The top of an outrunner motor's rotor joins its magnet ring to shaft and propeller, at up to 4,440 rpm and 5 N m, and lets cooling air through. Heights count from the magnet ring's upper edge: the ring is 87 mm outside and 84.8 inside, its magnets and the 81 mm stator core end 4.5 mm below, the windings end 1.5 mm below and reach 77 mm across, and the upper bearing's inner ring, 12 x 15.8 mm, lies 6 mm below. The 12 mm shaft comes from above, its 16 mm head resting 5.5 mm up, where the propeller's 38 mm foot also sits with four M4 screws on a 26 mm circle; the propeller's two blade bolts, 36 mm from the axis, reach down to 3.8 mm up; lift reaches 147 N, and 12,000 a year are needed.

Ring, shaft and propeller must run true to each other, so I die-cast the bell in aluminium and turn its fits. Spigot, nose and bore are cut in one chucking.

The spigot is 84.75 mm across and enters the ring by 3 mm, with 0.05 mm of play for adhesive. The bore is 12.02 mm, likewise for bonding. A nose 15.4 mm across reaches down 6 mm to the bearing's inner ring without touching the outer one.

Lift passes from the propeller screws into the hub seat and up against the shaft's head, so the web carries mainly torque. It is 2.4 mm thick with six 12 x 18 mm windows for air. The spokes between them are about 11 mm wide at the narrowest, and 5 N m puts some 31 N on each. The web clears the windings by 2.1 mm. Small bosses give the M4 threads 8 mm of depth.

CAD program (CadQuery, mm):

```python
"""Rotor bell."""

import math
import cadquery as cq

CARRIER_Z = 2
POST_H = 27
BEARING_BORE = 12
RING_BORE = 84.8
RING_Z = 9
RING_H = 26
BELL_Z = RING_Z + RING_H
BELL_D, BELL_T, BELL_WEB, BELL_SEAT, BELL_SPIGOT = 89, 3, 0.6, 5.5, 3
BELL_SPIGOT_D, BELL_BORE = RING_BORE - 0.05, BEARING_BORE + 0.02  # play for retaining compound
BELL_NOSE = BELL_Z - CARRIER_Z - POST_H
HUB_D = 38
HUB_PCD = 26


def tan(degrees):
    return math.tan(math.radians(degrees))


def post(d, root, tip, draft):
    """A boss or core pin along z, d across at its tip and wider at its root."""
    h = abs(tip - root)
    return cq.Solid.makeCone(d / 2 + h * tan(draft), d / 2, h, cq.Vector(0, 0, root), cq.Vector(0, 0, tip - root))


def bar(length, width, root, tip, corner, draft, x=0):
    """A rib or pad standing along z, length by width at its tip and wider at its root."""
    more = abs(tip - root) * tan(draft)
    outline = cq.Sketch().rect(length + 2 * more, width + 2 * more).vertices().fillet(corner + more)
    plane = cq.Plane(origin=(x, 0, root), xDir=(1, 0, 0), normal=(0, 0, tip - root))
    return cq.Workplane(plane).placeSketch(outline).extrude(abs(tip - root), taper=draft)


def turned(*profile):
    """A body of revolution about z from (diameter, z) corners."""
    return (
        cq.Workplane("XZ")
        .polyline([(d / 2, z) for d, z in profile])
        .close()
        .revolve(360, (0, 0, 0), (0, 1, 0))
    )


# Spoked top of the rotor
bell = turned(
    (BELL_BORE, -BELL_NOSE), (15.4, -BELL_NOSE), (15.8, -BELL_NOSE + 1.5), (18, -BELL_SPIGOT),
    (19, BELL_WEB), (RING_BORE - 5.4, BELL_WEB), (RING_BORE - 4.4, -BELL_SPIGOT),
    (BELL_SPIGOT_D, -BELL_SPIGOT), (BELL_SPIGOT_D, 0), (BELL_D, 0), (BELL_D - 0.2, BELL_T - 1), (BELL_D - 2.2, BELL_T),
    (HUB_D + 2, BELL_T), (HUB_D, BELL_SEAT), (BELL_BORE, BELL_SEAT),
)

boss = post(8.6, 1, -BELL_SPIGOT + 0.5, 5)
bell = bell.union(
    cq.Workplane("XY").polarArray(HUB_PCD / 2, 45, 360, 4).eachpoint(lambda loc: boss.moved(loc))
)

window = bar(12, 18, BELL_T + 0.1, 0, 4.5, 5, x=29.5)
for k in range(6):
    bell = bell.cut(window.rotate((0, 0, 0), (0, 0, 1), 60 * k))

result = (
    bell.faces(">Z")
    .workplane(origin=(0, 0, 0))
    .polarArray(HUB_PCD / 2, 45, 360, 4)
    .hole(4)  # tapped M4
)
```
